- Hangs one end of a payload tube under a drone's lower plate; four share the battery and camera.
- Datum: plate underside, z = 0. The tube's axis runs level at z −12.
- The plate is 1.6 mm thick, with a 4.4 mm hole at the middle and 2.9 mm holes 7.1 mm to either side, in a line square to the tube. Screws of 2.5 × 8 mm come from above.
- The tube sits in a rubber grommet with a groove 13.5 mm in diameter and 5.5 mm wide, between lips of 15.5 mm. The grommet is pushed in from one side.
- A hard landing at 12.4 g puts about 35 N downward on one hanger.
- The plate leaves room 22 mm wide.
- Outdoor use, 80,000 a year.

The grommet fixes the heart of the part: an eye of 13.5 mm bore in a body 5.5 mm thick. Round it stands a ring 2.65 mm thick. At 35 N its two sides carry 1.2 MPa in plain tension, but the ring also bends under the tube. Taken at worst as a free ring loaded at one point, it sees 35 × 8.1 / π = 90 N mm on a section modulus of 6.4 mm³, or 14 MPa. Damp PA6-GF30 bears about 100 MPa, so the wall is there for moulding and for the squeeze of the rubber.

PA6-GF30 holds thread-forming screws without inserts. The pilots are 2.1 mm and 7.2 mm deep; the screws reach 6.4 mm in, and about 1 mm of wall remains between pilot and eye.

The body widens to 20 mm at the plate to take both screws. A 4 mm peg, 1.4 mm high, enters the middle hole and places the hanger, and stays below the plate's top face.

The mould parts on the middle plane, with 1° of draft each way, and a slide forms the seat, peg and pilots. A recess in each face thins the thick web above the eye to 2.9 mm, against sink. Chamfered mouths lead the grommet in.

The model, in CadQuery:

```python
"""Hanger."""

import math
import cadquery as cq

DRAFT = 1
LEAD_IN = 0.3
PILOT_D, PILOT_DEPTH = 2.1, 7.2  # for the thread-forming screws
HANGER_SCREW_X = 7.1
RAIL_DROP = 12
HANGER_W, HANGER_T, HANGER_R, HANGER_BORE = 20, 5.5, 9.4, 13.5
PEG_D, PEG_H = 4, 1.4
HANGER_RECESS = (8, 2.2, 1.3)


def outline(wp, inset):
    """The hanger's outline below z = 0, drawn in by inset at the sides and the round end."""
    r = HANGER_R - inset
    top = r + (HANGER_W / 2 - HANGER_R) * RAIL_DROP / (RAIL_DROP + 1)
    return (
        wp.moveTo(r, -RAIL_DROP)
        .lineTo(top, 0)
        .lineTo(-top, 0)
        .lineTo(-r, -RAIL_DROP)
        .threePointArc((0, -RAIL_DROP - r), (r, -RAIL_DROP))
        .close()
    )


def make_hanger():
    """z = 0 is the face that lies against the lower plate."""
    face = cq.Workplane("XZ", origin=(0, -HANGER_T / 2, 0))
    middle = outline(cq.Workplane("XZ"), 0)
    half = outline(
        middle.workplane(offset=HANGER_T / 2),
        HANGER_T / 2 * math.tan(math.radians(DRAFT)),
    ).loft(ruled=True)
    hanger = (
        half.copyWorkplane(face)
        .pushPoints([(0, -(RAIL_DROP - HANGER_BORE / 2) / 2)])
        .slot2D(*HANGER_RECESS[:2])
        .cutBlind(-HANGER_RECESS[2], taper=2 * DRAFT)
        .copyWorkplane(face)
        .pushPoints([(0, -RAIL_DROP)])
        .cskHole(HANGER_BORE, HANGER_BORE + 2 * LEAD_IN, 90)
        .mirror("XZ", union=True)
    )
    peg = cq.Workplane("XY").circle(PEG_D / 2).extrude(PEG_H).faces(">Z").edges().chamfer(LEAD_IN)
    return (
        hanger.union(peg)
        .copyWorkplane(cq.Workplane("XY"))
        .pushPoints([(HANGER_SCREW_X, 0), (-HANGER_SCREW_X, 0)])
        .cskHole(PILOT_D, PILOT_D + 2 * LEAD_IN, 90, depth=PILOT_DEPTH)
    )


result = make_hanger()
```
